- Carries a robot's turning shoulder on the output of its base gear. Datum: the output face, z = 0, toward the shoulder.
- Gear output: 85 mm diameter; twelve M4 threads on a 77 circle from 0°; 4.03 pin hole at 15°, 5.5 deep.
- Motor shaft: 24 mm, ends at z 4.5; its seal is 32 × 4.
- A 20 mm cable tube is bonded in the centre. Its guide, 27 across, stands at z 11.5.
- Shoulder: face at z 10, bore 100, six M6 threads on a 156 circle from 0°, 4.03 pin hole at 30°. Its screws come from the gear side.
- Two M3 cable posts at x 11, y ±29, on z 13.
- Fixed parts: a 200 mm opening all round; screw heads up to z −5 within radius 68.
- Loads: 170 Nm torque, 220 Nm tilting. M4 screws are drawn to 4.5 kN.
- Annual need: 500.

The gear's bolt circle is 77 mm and the shoulder's is 156 mm, so a disc has to spread the load between them. It's turned from 6061-T6, with gear pilot, seal seat and tube seat bored in one chucking, as all three must run true to the gear.

The disc is 170 mm across with a rim 9 mm thick, and 13 mm thick in the middle. A 2 mm high collar fits round the 85 mm output; a 100 mm step on the other face centres the shoulder. Twelve M4 screws hold 12 × 4500 × 0.15 × 0.0385 = 312 Nm by friction of 0.15, against 170 Nm. At the rim, tilting adds 4 × 220 / (6 × 0.156) = 940 N to the worst M6 screw.

Both dowels are pressed into this piece, in blind seats 5 mm deep, and slip into the neighbours. The gear's bearing therefore never feels the press.

CAD program (CadQuery, mm):

```python
"""Turntable."""

import math
import cadquery as cq

PITCH = {3: 0.5}  # ISO 261 coarse
CLEAR = {4: 4.5, 6: 6.6}  # ISO 273 medium
SLIP = 0.06
LEAD_IN = 0.5
DOWELS = {4: 10}
PIN_GRIP = 0.02

SEAL_D = 32
SEAL_W = 4
TUBE_D = 20
GUIDE_D = 27
GUIDE_SEAT = 1.5
GUIDE_POCKET = GUIDE_D + 0.1
POST_X = 11
POST_SPAN = 58
POST_THREAD = 6
PIN_ANGLE = 15

OUTPUT_D, OUTPUT_CIRCLE, OUTPUT_SCREWS = 85, 77, 12

TUBE_SEAT, SEAL_SEAT = TUBE_D + SLIP, SEAL_W + 1

TURNTABLE_D, TURNTABLE_T, TURNTABLE_CIRCLE, TURNTABLE_PILOT = 170, 10, 156, 100
TOP = TURNTABLE_T + 3

# The half section's corners: diameter, z and chamfer
TURNTABLE = [
    (TUBE_SEAT, TOP - GUIDE_SEAT, LEAD_IN),
    (GUIDE_POCKET, TOP - GUIDE_SEAT, 0),
    (GUIDE_POCKET, TOP, 0.3),
    (TURNTABLE_PILOT - SLIP, TOP, LEAD_IN),
    (TURNTABLE_PILOT - SLIP, TURNTABLE_T, 0),
    (TURNTABLE_D, TURNTABLE_T, LEAD_IN),
    (TURNTABLE_D, 1, LEAD_IN),
    (96, 1, 0),
    (96, -2, LEAD_IN),
    (OUTPUT_D + SLIP, -2, LEAD_IN),
    (OUTPUT_D + SLIP, 0, 0),
    (SEAL_D, 0, LEAD_IN),
    (SEAL_D, SEAL_SEAT, 0),
    (TUBE_SEAT, SEAL_SEAT, 0),
]


def corners(section):
    """The corners (radius, z) of a half section, with its chamfers cut."""
    points, out = [cq.Vector(d / 2, z) for d, z, _ in section], []
    for k, (here, (_, _, chamfer)) in enumerate(zip(points, section)):
        near = [points[k - 1], points[(k + 1) % len(points)]]
        out += [here + (p - here).normalized() * chamfer for p in near] if chamfer else [here]
    return [(p.x, p.y) for p in out]


def blind_hole(d, depth, drill, drilled):
    """The cutter of a tapped or reamed hole, down from z = 0, with the drill's point."""
    point = drill / 2 / math.tan(math.radians(59))
    return (
        cq.Workplane("XZ")
        .polyline([
            (0, 0.5), (d / 2, 0.5), (d / 2, -depth), (drill / 2, -depth),
            (drill / 2, -drilled), (0, -drilled - point),
        ])
        .close()
        .revolve(360, (0, 0), (0, 1))
    )


def on_circle(angle, diameter, z):
    """A point on a pitch circle."""
    a = math.radians(angle)
    return (diameter / 2 * math.cos(a), diameter / 2 * math.sin(a), z)


turntable = (
    cq.Workplane("XZ")
    .polyline(corners(TURNTABLE))
    .close()
    .revolve(360, (0, 0), (0, 1))
)

# Screws to the gear's output, and the rim's screws
turntable = (
    turntable
    .copyWorkplane(cq.Workplane("XY", origin=(0, 0, TOP)))
    .polarArray(OUTPUT_CIRCLE / 2, 0, 360, OUTPUT_SCREWS)
    .hole(CLEAR[4])
    .copyWorkplane(cq.Workplane("XY", origin=(0, 0, TOP)))
    .polarArray(TURNTABLE_CIRCLE / 2, 0, 360, 6)
    .hole(CLEAR[6])
)

# Tapped holes for the posts
tie = blind_hole(3, POST_THREAD + 1, 3 - PITCH[3], POST_THREAD + 1 + 3 * PITCH[3])
for side in (1, -1):
    turntable = turntable.cut(tie.translate((POST_X, side * POST_SPAN / 2, TOP)))

# The holes that dowels are pressed into, to half their length
pin_seat = blind_hole(4 - PIN_GRIP, DOWELS[4] / 2, 3.8, DOWELS[4] / 2 + 1)
rim_pin = pin_seat.translate(on_circle(30, TURNTABLE_CIRCLE, TURNTABLE_T))
output_pin = pin_seat.rotate((0, 0, 0), (1, 0, 0), 180).translate(on_circle(PIN_ANGLE, OUTPUT_CIRCLE, 0))

result = turntable.cut(rim_pin).cut(output_pin)
```
